As a prosthetic finger bends at the knuckle, this part curls its tip. It runs between pairs of steel plates that stand 2.4 mm apart.

Datum: the knuckle pin, y to the back, z along the open finger. The part turns on a 2.95 mm collar at y 4.1, z 5.4, fixed to the hand, and on a 2.95 mm sleeve at y -5.5, z 36.2, which moves with the tip. It swings past a 6 mm bush at the datum and a 5 mm bush at z 33.

On thumb and index finger a 0.7 mm braided cord is tied to it, about 20 mm from the first collar. The cord pulls toward the knuckle, up to 30° off the part's line: 60 N in a grip, 220 N if the thumb is blocked as it lands, and 370 N at 19° if it is blocked wide open. One version serves all five digits. Wet use; 2,000 a year.

The distance between the two eyes sets how far the tip curls, so they are reamed together in one jig, 32.2 mm apart and 3 mm in bore. The rest is a flat outline, laser-cut from 2 mm stainless 304. That leaves 0.4 mm between the plates.

The bar is 4 mm wide, with eyes of 5.6. It bends in a slight S, 1.5 mm to one side near the knuckle and 0.9 to the other near the tip, to pass both bushes.

The cord's hole is 1.2 mm, 20 mm from the first eye, and countersunk on both sides so that the braid isn't cut. On its way to the knuckle the cord also bends over the bar's edges on the palm side. Left square, these could cut it under load, so both are rounded by 0.3 mm from eye to eye once the outline is cut. In a blocked thumb half of 220 N bends the bar: 110 × 20 × 12.2 / 32.2 = 830 N·mm, or 163 MPa at the hole with the edges rounded. With the pull along it that makes about 198 MPa, just under yield. Blocked wide open it is about 240 MPa, and a link of soft sheet may bend: the 304 must be ordered cold-rolled, with a yield of at least 350 MPa. An ordinary grip gives about 50.

CAD program (CadQuery, mm):

```python
"""Link. Origin on the eye at the knuckle end, +x to the eye at the tip end, +y toward the back."""

import math
import cadquery as cq

SEGMENT = 33  # knuckle pin to middle pin
LINK_T = 2
LINK_W = 4
LINK_EYE_R = 2.8
LINK_CRANK = (5, 1.5, 0.9)  # length of the cranked ends, offset at the knuckle, offset at the tip
LINK_BEND_R = 8  # bends, on the centre line
LINK_TIE, TIE_D, TIE_MOUTH = (20, 0), 1.2, 1.8  # the cord's hole in the link, countersunk on both sides
LINK_ROUND = 0.3  # rounding of the palm edges, over which the cord bends
GROUND_ARM, GROUND_ANGLE = 6.8, 37  # link pin behind the knuckle
TIP_ARM, TIP_ANGLE = 6.3, 60  # the tip's sleeve, on the palm side of the middle pin
EYE_D = 3  # bore of both eyes


def polar(radius, angle, centre=(0, 0)):
    return (centre[0] + radius * math.cos(math.radians(angle)), centre[1] + radius * math.sin(math.radians(angle)))


GROUND_PIN = polar(GROUND_ARM, 90 - GROUND_ANGLE)
TIP_PIN = polar(TIP_ARM, 90 + TIP_ANGLE)
LINK_RUN = cq.Vector(TIP_PIN) + cq.Vector(0, SEGMENT) - cq.Vector(GROUND_PIN)
LINK_HOLES = [((0, 0), EYE_D), ((LINK_RUN.Length, 0), EYE_D)]

length, (crank, back, palm) = LINK_RUN.Length, LINK_CRANK

# both sides of the bar, mitred at the bends of its centre line
line = [cq.Vector(*p) for p in ((0, 0.4), (crank, back), (length - crank, -palm), (length, 0))]
runs = [(b - a).normalized() for a, b in zip(line, line[1:])]
normals = [cq.Vector(-d.y, d.x) for d in runs]
mitres = [(a + b) * (1 / (1 + a.dot(b))) for a, b in zip(normals, normals[1:])]
across = [n * (LINK_W / 2) for n in (normals[0], *mitres, normals[-1])]
back_side = [(p + n).toTuple()[:2] for p, n in zip(line, across)]
palm_side = [(p - n).toTuple()[:2] for p, n in zip(line, across)]

link = cq.Workplane("XY").polyline(back_side + palm_side[::-1]).close().extrude(LINK_T)
for corners, radius in [
    ((back_side[1], palm_side[2]), LINK_BEND_R + LINK_W / 2),  # outside of the bends
    ((palm_side[1], back_side[2]), LINK_BEND_R - LINK_W / 2),  # inside of the bends
]:
    bends = [link.edges(cq.selectors.NearestToPointSelector((x, y, LINK_T / 2))).val() for x, y in corners]
    link = link.newObject(bends).fillet(radius)

link = link.union(cq.Workplane("XY").pushPoints([(0, 0), (length, 0)]).circle(LINK_EYE_R).extrude(LINK_T))
for at, diameter in LINK_HOLES:
    link = link.cut(cq.Workplane("XY").center(*at).circle(diameter / 2).extrude(LINK_T))
link = link.cut(cq.Workplane("XY").center(*LINK_TIE).circle(TIE_D / 2).extrude(LINK_T))
link = link.edges("%CIRCLE").edges(cq.selectors.RadiusNthSelector(0)).chamfer((TIE_MOUTH - TIE_D) / 2)

palm_edges = [
    link.edges(cq.selectors.NearestToPointSelector((length / 2, -LINK_W / 2, z))).val() for z in (0, LINK_T)
]
link = link.newObject(palm_edges).fillet(LINK_ROUND)  # it runs on round the bends, from eye to eye

result = link
```
